On a heavy carrier's right front wheel, this part is the upper bearing of the steering knuckle and also the lever by which a cylinder turns it. With the kingpin's axis as datum, a bronze bush 42 mm in diameter and 40 mm long sits round the 35 mm pin, the knuckle's upright plate begins 40 mm outboard, and the cylinder's joint is bolted by an M20 bolt 200 mm straight behind. A sensor cap over the kingpin takes two M6 screws 68 mm apart, fore and aft, and the bush needs grease through an M8 nipple. The cylinder pushes across the lever with up to 22 kN, and the standing wheel loads the bush sideways with 18 kN. It works in road dirt; 20 are made a year.

Bearing and lever are one piece, so no joint between them can work loose. At 20 a year a forging die would not pay. I flame cut the shape from S355 plate, weld it to the knuckle, then face both sides and bore it in line, because welding pulls it out of true.

It is 40 mm thick, the full length of the bush. The eye round the kingpin has a 45 mm radius, which leaves 24 mm of wall outside the 42 mm bore. If wheel and cylinder load the bush the same way, it sees 40,000/(35 × 40) = 29 MPa on its 35 mm pin.

The lever tapers to a 25 mm radius round the 20.1 mm bolt hole. Its highest bending is near the root, 150 mm from the bolt: 22 kN × 150 mm on a section 80 × 40 mm gives 77 MPa. The grease hole enters on the side away from the lever. Two M6 holes take the cap.

The part in CadQuery (millimetres):

```python
"""Drag arm."""

import math
import cadquery as cq

WHEEL_X = 1040
SPINDLE_BACK = -85
KINGPIN_X = 895
BUSH_D = 42
NIPPLE_ANGLE = 135
LINK_BOLT_HOLE = 20.1
LUG_T, LUG_R, LUG_ROOT, LUG_CAP_PCD = 40, 45, 100, 68
KNUCKLE_T = 20
KNUCKLE_FACE = WHEEL_X + SPINDLE_BACK - KINGPIN_X
ARM_L, ARM_R = 200, 25


def polar(radius, angle):
    return radius * math.cos(math.radians(angle)), radius * math.sin(math.radians(angle))


def band(discs):
    """The outline of a band drawn tight round discs (x, y, radius), given anticlockwise."""
    spans = []
    for (x0, y0, r0), (x1, y1, r1) in zip(discs, [*discs[1:], discs[0]]):
        spans.append(math.degrees(math.atan2(y1 - y0, x1 - x0) - math.acos((r0 - r1) / math.hypot(x1 - x0, y1 - y0))))

    def touch(k, angle):
        x, y, r = discs[k]
        dx, dy = polar(r, angle)
        return x + dx, y + dy

    outline = cq.Workplane("XY").moveTo(*touch(0, spans[0]))
    for k in range(1, len(discs)):
        before, after = spans[k - 1], spans[k]
        outline = outline.lineTo(*touch(k, before))
        if discs[k][2]:
            outline = outline.threePointArc(touch(k, before + (after - before) % 360 / 2), touch(k, after))
    return outline.close()


root = KNUCKLE_FACE - KNUCKLE_T

lug = (
    band([(root, -LUG_ROOT / 2, 0), (root, LUG_ROOT / 2, 0), (0, 0, LUG_R), (0, -ARM_L, ARM_R)])
    .extrude(LUG_T)
)

bores = (
    cq.Workplane("XY")
    .circle(BUSH_D / 2)
    .pushPoints([(0, -LUG_CAP_PCD / 2), (0, LUG_CAP_PCD / 2)])
    .circle(6 / 2)
    .pushPoints([(0, -ARM_L)])
    .circle(LINK_BOLT_HOLE / 2)
    .extrude(LUG_T)
)

# The grease nipple's hole, from the rim of the lug in to the bush
nipple = cq.Plane(
    origin=(*polar(LUG_R, NIPPLE_ANGLE), LUG_T / 2),
    xDir=(0, 0, 1),
    normal=(*polar(1, NIPPLE_ANGLE), 0),
)
nipple_hole = cq.Workplane(nipple).circle(8 / 2).extrude(-LUG_R)

result = lug.cut(bores).cut(nipple_hole)
```
